- Holds a screen's backlight inverter upright behind a robot's mast.
- Datum: the mast's centre line at the height of an existing M5 bolt, which crosses it along x. x is to the robot's left, y to the rear, z up.
- The bolt already clamps the screen's bracket. That bracket's right outer face is at x -26.15, and the bolt's threaded end and lock nut are on that side, with thread to spare.
- The mast is 48.3 mm across.
- The inverter is a sleeve 18 mm wide, 14 deep and 160 tall, weighing 45 g. It is centred at x 0, with its back at y 61, from z -148 to 12.
- It has two M3 threads in its back, 5.5 mm deep, at z ±6.
- Indoors, on a robot that brakes and crosses sills. Five a year.

A 45 g box at 54 mm from the bolt makes a moment of only 0.024 N m. One clamped bolt holds that by friction, so the bracket shares the screen's bolt and the mast needs no further hole.

It is an L of 2 mm 5052, 24 mm wide, laser-cut and bent once. One leg lies against the screen's bracket and runs back past the mast. The other turns in behind the inverter, to x 9, and stops level with the sleeve's side.

The M5 hole is 5.5 mm. Two 3.4 mm holes, 12 mm apart, match the threads in the inverter's back. M3 × 6 screws go through the 2 mm sheet and 4 mm into the 5.5 mm threads, so they can't bottom. Both screws are reached from behind.

The part in CadQuery (millimetres):

```python
"""Inverter bracket. About the lower screw bolt."""

import cadquery as cq

CLEAR = {1.6: 1.8, 2: 2.4, 2.2: 2.5, 2.5: 2.9, 3: 3.4, 4: 4.5, 5: 5.5, 6: 6.6}  # clearance holes, by screw size
SHEET, SHEET_R = 2, 2  # shells and brackets, and their inside bend radius
PIPE_D = 48.3
INVERTER_Y = 54
INVERTER = (18, 14, 160)

BRACKET_X = PIPE_D / 2 + SHEET
INVERTER_SCREW_Z = (-6, 6)
INVERTER_BACK = INVERTER_Y + INVERTER[1] / 2

x, y = -BRACKET_X - SHEET / 2, INVERTER_BACK + SHEET / 2
outer_r = SHEET_R + SHEET

bracket = (
    cq.Workplane("XY", origin=(0, 0, -12))
    .moveTo(x - SHEET / 2, -10)
    .lineTo(x - SHEET / 2, y + SHEET / 2 - outer_r)
    .tangentArcPoint((outer_r, outer_r))
    .lineTo(INVERTER[0] / 2, y + SHEET / 2)
    .lineTo(INVERTER[0] / 2, y - SHEET / 2)
    .lineTo(x + SHEET / 2 + SHEET_R, y - SHEET / 2)
    .tangentArcPoint((-SHEET_R, -SHEET_R))
    .lineTo(x + SHEET / 2, -10)
    .close()
    .extrude(24)
)

pipe_hole = cq.Workplane("YZ", origin=(-PIPE_D, 0, 0)).circle(CLEAR[5] / 2).extrude(PIPE_D)
inverter_holes = (
    cq.Workplane("XZ", origin=(0, INVERTER_Y, 0))
    .pushPoints([(0, z) for z in INVERTER_SCREW_Z])
    .circle(CLEAR[3] / 2)
    .extrude(-20)
)

result = bracket.cut(pipe_hole).cut(inverter_holes)
```
